This piece carries one long edge of a laboratory bench's worktop. Measure x from its middle and heights from the floor.

- Two legs, 30 x 30 mm, stand at x = ±465, with their tops at 858 mm and an M6 thread in the centre of each.
- The worktop, 12 mm laminate, lies flat on top at 888 mm and must be held without marks on its upper face. Its underside has 3.8 mm pilot holes at x = ±240, above this piece's middle line.
- Three bearers butt against the inner side at x = -430, 0 and 430, each with an M6 thread at 873 mm. A 6 mm face plate lies on the outer side, 30 mm from the bearers' ends; its screws run through to them.
- The next bench begins at x = ±480.

A bench carries 1400 N. Take half of it on this piece, all at the middle. The room is dry but gets wiped with ethanol. We need 280 a year.

The legs, bearers and worktop leave a 30 x 30 mm space, which is a stock size of slotted aluminium profile. Sawing, drilling and counterboring are then the only work, and anodising stands the wiping.

Half of 1400 N is 700 N. Over 930 mm between legs that gives 163 N m. The slotted section has about 41,000 mm⁴, so the stress is 163,000 x 15 / 41,000 = 60 MPa, well below the alloy's yield of about 170 MPa.

I cut it 959 mm long, which leaves a 1 mm seam to the next bench. The leg screws go in from above. Their 11 mm counterbores are 9 mm deep: that passes the 8 mm slot, so the heads sit on the solid core, and the worktop lies flat over them. Two 5.5 mm holes at x = ±240 take screws up into the worktop from below. Three 6.6 mm cross holes let the face plate's screws through to the bearers.

The part in build123d (millimetres):

```python
"""Beam. The origin is its middle, 873 mm above the floor; -Y is the outer side."""

from build123d import *

PITCH = 960
WIDTH = PITCH - 1  # leaves a seam between neighbours
BAR = 30
LEG_X = (PITCH - BAR) / 2
BEARER_X = (-430, 0, 430)
TOP_SCREW_X = 240
Y = Vector(0, 1, 0)
Z = Vector(0, 0, 1)
CUT = Mode.SUBTRACT
SIDES = (-1, 1)
CORE, CLEAR = {3: 2.5, 4: 3.3, 5: 4.2, 6: 5, 8: 6.8}, {3: 3.4, 4: 4.5, 5: 5.5, 6: 6.6}


def holes(places, along, d, depth, **kind):
    return [dict(at=tuple(at), along=tuple(along), d=d, depth=depth, **kind) for at in places]


def passing(places, along, m, depth, **kind):
    return holes(places, along, CLEAR[m], depth + 3, **kind)


def drill(table):
    """Cuts a table of holes; depth reaches to the drill's point, threads are plain."""
    tools = []
    for h in table:
        r = h.get("ream", h["d"]) / 2
        wall = [(r, h["depth"] - 0.6 * r), (0, h["depth"])]
        if "tap" in h:
            mouth = [(h["tap"] / 2, 0), (h["tap"] / 2, h["tap_depth"]), (r, h["tap_depth"])]
        elif "countersink" in h:
            mouth = [(h["countersink"] / 2, 0), (r, h["countersink"] / 2 - r)]
        elif "counterbore" in h:
            mouth = [(h["counterbore"][0] / 2, 0), (h["counterbore"][0] / 2, h["counterbore"][1]), (r, h["counterbore"][1])]
        else:
            mouth = [(r, 0)]
        half = Face(Wire.make_polygon([(a, 0, b) for a, b in [(0, 0), *mouth, *wall]]))
        tools.append(Solid.revolve(half, 360, Axis.Z).moved(Location(Plane(h["at"], z_dir=h["along"]))))
    add(tools, mode=CUT)


BEAM_LEG_HOLES = passing([(s * LEG_X, 0, BAR / 2) for s in SIDES], -Z, 6, BAR, counterbore=(11, 9))
BEAM_TOP_HOLES = passing([(s * TOP_SCREW_X, 0, -BAR / 2) for s in SIDES], Z, 5, BAR)
BEAM_HOLES = BEAM_LEG_HOLES + BEAM_TOP_HOLES + passing([(x, -BAR / 2, 0) for x in BEARER_X], Y, 6, BAR)
plane = Plane.YZ.offset(-WIDTH / 2)
length = WIDTH
table = BEAM_HOLES

with BuildPart() as part:
    with BuildSketch(plane):
        RectangleRounded(BAR, BAR, 2)
        Circle(CORE[6] / 2, mode=CUT)
        slot = [(0, 3.1), (-2.5, 3.1), (-2.5, 8.5), (-4.5, 8.5), (-8, 5)]
        with PolarLocations(BAR / 2, 4):
            Polygon(*slot, *[(a, -b) for a, b in reversed(slot)], align=None, mode=CUT)
    extrude(amount=length)
    drill(table)

result = part.part
```
